Design the hub that carries a soft foam throwing wheel at up to 6,000 rpm and passes on up to 0.1 N m. The wheel is 102 mm across and 24 mm wide. It has a centre bore of 13.1 mm and three holes of 6.35 mm on a 17 mm radius, all widening by 0.4 mm toward the motor side. A knurled brass bush, 9 mm in diameter, sits on the motor's shaft. Measured from the wheel's middle, it reaches from 13 mm on the free side to 14 mm on the motor side, where a collar of 17 mm diameter begins. A separate disc holds the wheel from the free side, with three 2.9 mm thread-forming screws on the same 17 mm radius, and has to grip the foam lightly. The motor's carrier stands 21.5 mm from the middle. Three hubs go in each launcher, 6,000 a year.

Foam cannot hold a shaft true or carry a screw, so the hub has to support it from inside and from the side. I mould it in glass-filled PA6 straight round the knurled bush, which locks the two together without a press fit that could run out.

A flange 50 mm across and 2 mm thick backs the foam. From it a centre sleeve and three posts reach through the wheel. The sleeve is about 0.5 mm over the foam's bore and the posts about 0.25 mm over their holes, so the wheel sits without play. At 0.1 N m each post pushes with only 0.1 / (3 x 0.017) = 2 N, which foam can take.

Sleeve and posts stop 0.5 mm short of the foam's free face. The disc therefore squeezes the foam by that much and then stops hard on plastic. Each post has a 2.4 mm pilot hole for its screw and is cored from the flange side as well, which keeps its walls near 2 mm.

The part in build123d (millimetres):

```python
"""Wheel hub."""

import math
from build123d import *

def sin(angle):
    return math.sin(math.radians(angle))


def cos(angle):
    return math.cos(math.radians(angle))


def tan(angle):
    return math.tan(math.radians(angle))


DRAFT = 1
FINE_DRAFT = 0.5
SMALL_PILOT = 2.4
WHEEL_W = 24
HUB_D, HUB_T, HUB_SLEEVE, HUB_POST, HUB_RING, HUB_SQUEEZE = 50, 2, 14, 7, 17, 0.5
BUSH_D = 9
COLLAR_Z = WHEEL_W / 2 + HUB_T
UP = (Align.CENTER, Align.CENTER, Align.MIN)
ADD = Mode.ADD
CUT = Mode.SUBTRACT


def pins(places, d, root, tip, draft=0, mode=ADD, at=Location()):
    """Round bosses or holes along z, d across at their tip and wider toward the root by the draft."""
    high = abs(tip - root)
    for x, y in places:
        with Locations(at * Pos(x, y, root) * Rot(0 if tip > root else 180, 0, 0)):
            if draft:
                Cone(d / 2 + high * tan(draft), d / 2, high, align=UP, mode=mode)
            else:
                Cylinder(d / 2, high, align=UP, mode=mode)


def holes(places, d, start, end, draft=0, at=Location()):
    pins(places, d, start, end, draft, CUT, at)


def pilots(places, d, start, end):
    """Cored holes for thread-forming screws, d across 5 deep."""
    holes(places, d - 2 * (abs(end - start) - 5) * tan(FINE_DRAFT), start, end, FINE_DRAFT)


def ring_of(radius, count, start=0):
    return [(radius * cos(start + 360 * k / count), radius * sin(start + 360 * k / count)) for k in range(count)]


CENTRE = [(0, 0)]

face, end = WHEEL_W / 2, HUB_SQUEEZE - WHEEL_W / 2
with BuildPart() as hub:
    pins(CENTRE, HUB_D, face, COLLAR_Z, DRAFT)
    pins(CENTRE, HUB_SLEEVE - 0.4, face, end, FINE_DRAFT)
    pins(ring_of(HUB_RING, 3), HUB_POST - 0.4, face, end, FINE_DRAFT)
    pilots(ring_of(HUB_RING, 3), SMALL_PILOT, end, end + 12)
    holes(ring_of(HUB_RING, 3), 3.2, COLLAR_Z, end + 14, FINE_DRAFT)
    holes(CENTRE, BUSH_D, end, COLLAR_Z)  # moulded round the knurled bush

result = hub.part
```
